A short shaft in a robot's wrist joins a belt pulley to a small bevel gear. Both have 15 mm bores with keyways for 5 x 5 mm keys.

Measure from the gear's front face, inside the ring of its teeth, toward the pulley. The gear takes up 0 to 16 mm, and its teeth stand out 3.9 mm the other way, round a recess 36 mm wide. Ball bearings of 15 x 28 x 7 mm sit at 16 and 42 mm, with a 15 mm lip seal between them. The pulley runs from 49 to 67.6 mm. On the other side, a seal cap begins 5.5 mm from the gear's front face. The gear must not be able to creep that way.

Everything goes on from the pulley's end. The bearings' inner rings turn with the shaft. Torque peaks at 0.56 N·m, at up to 3,200 rpm, with grease on the gear's side. Yearly quantity: 400.

Strength is no issue: even at a keyway, where 12 mm is left, 0.56 N·m gives under 2 MPa. The bores set the diameter, so what remains is how the parts are held. C45 bar is sufficient, but turning alone is not: the seal's lip runs on the shaft at up to 2.5 m/s, and would wear a groove in soft steel. So the length between the bearings is induction-hardened to at least 45 HRC. Then the shaft is ground from the first bearing to the end, and the lip's track is plunge-ground to Ra 0.2 to 0.8 µm, so that no spiral marks pump grease past the lip.

One diameter runs from the gear to the end, so every part can pass. It is 0.01 mm over 15 mm, because the bearings' inner rings turn and must sit tight. A collar of 20 mm, 3 mm thick, stops the gear from creeping toward the seal cap and leaves 2.5 mm to it.

The shaft ends at 67 mm, just inside the pulley's face. Two closed keyways, 12 mm long and 3 mm deep, are milled in line, one under the gear and one under the pulley. Neither runs under a bearing or the seal's lip. The key force is 0.56/0.0075 = 75 N.

The model, in build123d:

```python
"""Pinion shaft. It lies along z, with the pulley's end up; the gear's front face is at z = 37, not at 0."""

import math
from build123d import *

UP = Plane.XY  # (x, y), z
ACROSS = Plane.YZ  # (y, z), x
CUT = Mode.SUBTRACT
LEAD_IN = 0.5  # chamfer on seats and spigots
TIGHT = 0.01  # a bearing's interference on its shaft or in its bore


def outline(points):
    """A sketch through corners (u, v), or (u, v, radius) where they are rounded."""
    with BuildSketch() as shape:
        Polygon(*[p[:2] for p in points], align=None)
        for u, v, radius in (p for p in points if len(p) > 2 and p[2]):
            fillet(shape.vertices().sort_by_distance((u, v, 0))[0], radius)
    return shape.sketch


def slab(plane, shape, start, end, mode=Mode.ADD, edge=0, draft=0):
    """Extrudes corners or a sketch between two heights; edge rounds both rims, and draft narrows it on the way."""
    sketch = outline(shape) if isinstance(shape, list) else shape
    with BuildPart() as body:
        extrude(plane.offset(start) * sketch, amount=abs(end - start), dir=plane.z_dir * math.copysign(1, end - start), taper=draft)
        if edge:
            fillet(body.faces().filter_by(Axis(plane.origin, plane.z_dir)).edges(), edge)
    add(body.part, mode=mode)


def chamfered(profile):
    """A turned profile (radius, height), with each (radius, height, chamfer) broken."""
    out = []
    for k, p in enumerate(profile):
        if len(p) == 2:
            out.append(p)
            continue
        for q in (profile[k - 1], profile[(k + 1) % len(profile)]):
            share = p[2] / math.dist(p[:2], q[:2])
            out.append((p[0] + (q[0] - p[0]) * share, p[1] + (q[1] - p[1]) * share))
    return out


def spun(plane, corners, mode=Mode.ADD, at=(0, 0)):
    """Revolves corners (radius, height) or (radius, height, fillet) about the plane's normal."""
    origin = plane.from_local_coords((*at, 0))
    revolve(Plane(origin, x_dir=plane.x_dir, z_dir=-plane.y_dir) * outline(corners), Axis(origin, plane.z_dir), mode=mode)


def turned(profile, plane=UP):
    spun(plane, chamfered(profile))


BEVEL_FROM = 37
PINION_SHAFT = [(0, BEVEL_FROM - 3), (10, BEVEL_FROM - 3, LEAD_IN), (10, BEVEL_FROM), (7.5 + TIGHT / 2, BEVEL_FROM), (7.5 + TIGHT / 2, 104, LEAD_IN), (0, 104)]
SHAFT_KEYS, KEY_W, KEY_L, KEY_FLOOR = (45, 95), 5, 12, 4.5

with BuildPart() as shaft:
    turned(PINION_SHAFT)
    with BuildSketch() as keyways:
        with Locations(*[(0, z) for z in SHAFT_KEYS]):
            SlotOverall(KEY_L, KEY_W, rotation=90)
    slab(ACROSS, keyways.sketch, KEY_FLOOR, 10, CUT)

result = shaft.part
```
